Design the screen that keeps slack fan and signal leads away from live parts in a rectifier module. It stands across the cooling air, between two upright circuit boards whose faces are 70 mm apart. Measure from the lower and front edges of the board that carries it.

- The live parts to be screened off lie behind it, 5 to 174 mm above the lower edge. Some are at 400 V.
- Fuses end 14.5 mm behind the front edge, and plug headers begin about 8 mm behind it. The screen stands between them.
- At least three quarters of the lattice must be open to air.
- Fixing points: M3 threads under the 2 mm board, 5 mm behind the front edge, 5 and 98 mm up.
- A plug latch on the facing board needs a space 12 mm wide, centred 82 mm up and reaching 30 mm from that board. The boards close face to face with the screen already fitted.
- Flame-retardant; 10,000 a year.

Loops of lead must be held back while the air passes, so I choose a lattice. A metal mesh would stand only 3 mm from the fuses. Glass-filled PBT of grade V0 insulates, resists flame and is stiff in thin webs, and moulding gives lattice and feet in one shot.

The lattice is 174.4 mm long, 65.1 mm high and 2.5 mm thick. It covers the live zone and stops 4.9 mm short of the facing board. Webs of 1.6 mm at 14.4 x 12.7 mm pitch leave cells of 12.8 x 11.1 mm: 142 / 183 = 78% of each pitch is open. Over the whole lattice, with its outer webs, rounded corners and feet, 8,517 of 11,353 mm2 is open: 75.0%, which only just meets the three quarters.

At the plug latch, two cells are joined into a notch 12.8 mm wide and 25.4 mm deep. It is open toward the facing board, so the latch can enter as the boards close.

Two feet, 3 mm thick with 3.4 mm holes, run forward to the M3 points. There the screws clamp foot and board together, and the screwheads clear the lattice.

CAD program (FreeCAD, mm):

```python
"""Lead fence. x runs forward, and the board's front edge is at x = 331.
y runs up the board, and its lower edge is at y = -108. z runs from the board's face toward the facing board."""

import math
import FreeCAD as App
import Part
from FreeCAD import Vector

M3_CLEAR = 3.4
FENCE_SCREWS = [(326, -103), (326, -10)]
FOOT_T = 3
CONVERTER_POWER_HEADER = (311, -26)
FENCE_Y, FENCE_WEB, FENCE_PITCH, FENCE_COLUMNS, FENCE_ROWS = (319.5, 322), 1.6, (14.4, 12.7), range(-5, 7), 5
FENCE_FOOT, FENCE_NOTCH_ROWS = 3.5, 2  # from a screw's middle to the foot's front and sides; rows that the notch for the plug latch takes
FENCE_U = [CONVERTER_POWER_HEADER[1] + k * FENCE_PITCH[0] for k in FENCE_COLUMNS]
FENCE_L, FENCE_H = len(FENCE_U) * FENCE_PITCH[0] + FENCE_WEB, FENCE_ROWS * FENCE_PITCH[1] + FENCE_WEB
DRAFT = 1
EDGE_R = 0.8


def housing_foot(heel, toe, root, end):
    """A foot that its screw clamps to the board; its top slopes for draft."""
    lean = (toe - heel) / 2 * math.tan(math.radians(DRAFT / 2))
    points = [(heel, 0), (toe, 0), (toe, FOOT_T - lean), (heel, FOOT_T + lean), (heel, 0)]
    profile = Part.makePolygon([Vector(x, root, z) for x, z in points])
    return Part.Face(profile).extrude(Vector(0, end - root, 0))


back, front = FENCE_Y
wide, high = (pitch - FENCE_WEB for pitch in FENCE_PITCH)


def opening(u, z, height):
    """A cutter with rounded corners through the web, centred on u and z."""
    box = Part.makeBox(front - back + 2, wide, height, Vector(back - 1, u - wide / 2, z - height / 2))
    return box.makeFillet(EDGE_R, [e for e in box.Edges if e.BoundBox.XLength > 1])


middle = (FENCE_U[0] + FENCE_U[-1]) / 2
fence = Part.makeBox(front - back, FENCE_L, FENCE_H, Vector(back, middle - FENCE_L / 2, 0))

# the notch takes the place of the top cells in its column
openings = [opening(CONVERTER_POWER_HEADER[1], FENCE_H, 2 * FENCE_NOTCH_ROWS * FENCE_PITCH[1])]
for k, u in zip(FENCE_COLUMNS, FENCE_U):
    rows = FENCE_ROWS - FENCE_NOTCH_ROWS if k == 0 else FENCE_ROWS
    for row in range(rows):
        openings.append(opening(u, FENCE_WEB / 2 + (row + 0.5) * FENCE_PITCH[1], high))
fence = fence.cut(openings)

feet = [housing_foot(back, y + FENCE_FOOT, u - FENCE_FOOT, u + FENCE_FOOT) for y, u in FENCE_SCREWS]
fence = fence.fuse(feet).removeSplitter()
holes = [Part.makeCylinder(M3_CLEAR / 2, FOOT_T + 2, Vector(y, u, -1)) for y, u in FENCE_SCREWS]
fence = fence.cut(holes)

result = fence
Part.show(result)
```
